Two folding propeller blades turn on pivot screws that need support at their upper ends. This part gives it.

It lies on a 26 mm round boss; take that face as z = 0 and the boss's axis as centre. Four M3 screws on a 20 mm circle, at 45° to the line of the pivots, clamp it down. The pivot shanks are 5.96 mm in diameter, stand 24 mm to either side of centre, and end at z = 3, where an M4 locknut goes on each. Plastic washers, 16.5 mm across, rub against the underside round the pivots.

Each blade pulls outward with up to 1,780 N at 6,200 rpm, shared with a plate below in a proportion you shouldn't count on. The propeller works in rain and spray. We build 20,000 a year.

A flat tie between two pivots is a natural blank, so it is stamped from 3 mm 6061-T6 sheet. That thickness brings its top level with the ends of the pivot shanks.

The outline is a 28 mm disc with arms that taper to 14 mm round ends. Beside each pivot hole (14 - 6) × 3 = 24 mm² is left. Even with the whole 1,780 N on this plate, that is 74 MPa in plain tension, about a quarter of yield, so the ends can stay narrower than the washers, which saves spinning mass.

The centre has a 12 mm hole. Beside it (28 - 12) × 3 = 48 mm² is left, twice the section at a pivot, and 2.3 mm of metal stands inside the screw holes.

Pivot holes punched in 3 mm sheet would be tapered and rough, so they are drilled and reamed to 6 mm in a jig. A 0.4 mm chamfer underneath helps the plate drop over both shanks at once.

CAD program (CadQuery, mm):

```python
"""Top plate."""

import math
import cadquery as cq

LEAD_IN = 0.4
PIVOT_R = 24
HUB_PCD = 20
TOP_PLATE_T, TOP_PLATE_D, TOP_PLATE_END_D, TOP_PLATE_HOLE_D = 3, 28, 14, 12
PIVOT_D = 6
CLEAR = {3: 3.4, 4: 4.5}


def polar(r, degrees):
    return r * math.cos(math.radians(degrees)), r * math.sin(math.radians(degrees))


def circle_of(d, count=4, start=0):
    return [polar(d / 2, start + 360 * k / count) for k in range(count)]


HUB_SCREWS = circle_of(HUB_PCD, start=45)
PIVOTS = [(0, -PIVOT_R), (0, PIVOT_R)]


def plate_outline(middle_d, end_d):
    """A hub plate: a disc with a tapering arm to each pivot."""
    turn = math.degrees(math.asin((middle_d - end_d) / 2 / PIVOT_R))
    (x0, y0), (x1, y1) = polar(middle_d / 2, turn), polar(end_d / 2, turn)
    return (
        cq.Workplane("XY")
        .moveTo(x0, -y0)
        .threePointArc((middle_d / 2, 0), (x0, y0))
        .lineTo(x1, PIVOT_R + y1)
        .threePointArc((0, PIVOT_R + end_d / 2), (-x1, PIVOT_R + y1))
        .lineTo(-x0, y0)
        .threePointArc((-middle_d / 2, 0), (-x0, -y0))
        .lineTo(-x1, -(PIVOT_R + y1))
        .threePointArc((0, -(PIVOT_R + end_d / 2)), (x1, -(PIVOT_R + y1)))
        .close()
    )


plate = (
    plate_outline(TOP_PLATE_D, TOP_PLATE_END_D)
    .extrude(TOP_PLATE_T)
    .faces(">Z")
    .workplane(origin=(0, 0, 0))
    .hole(TOP_PLATE_HOLE_D)
    .pushPoints(HUB_SCREWS)
    .hole(CLEAR[3])
    .pushPoints(PIVOTS)
    .hole(PIVOT_D)
)

# The pivot holes have the second smallest radius on the underside
result = (
    plate.faces("<Z")
    .edges("%CIRCLE")
    .edges(cq.selectors.RadiusNthSelector(1))
    .chamfer(LEAD_IN)
)
```
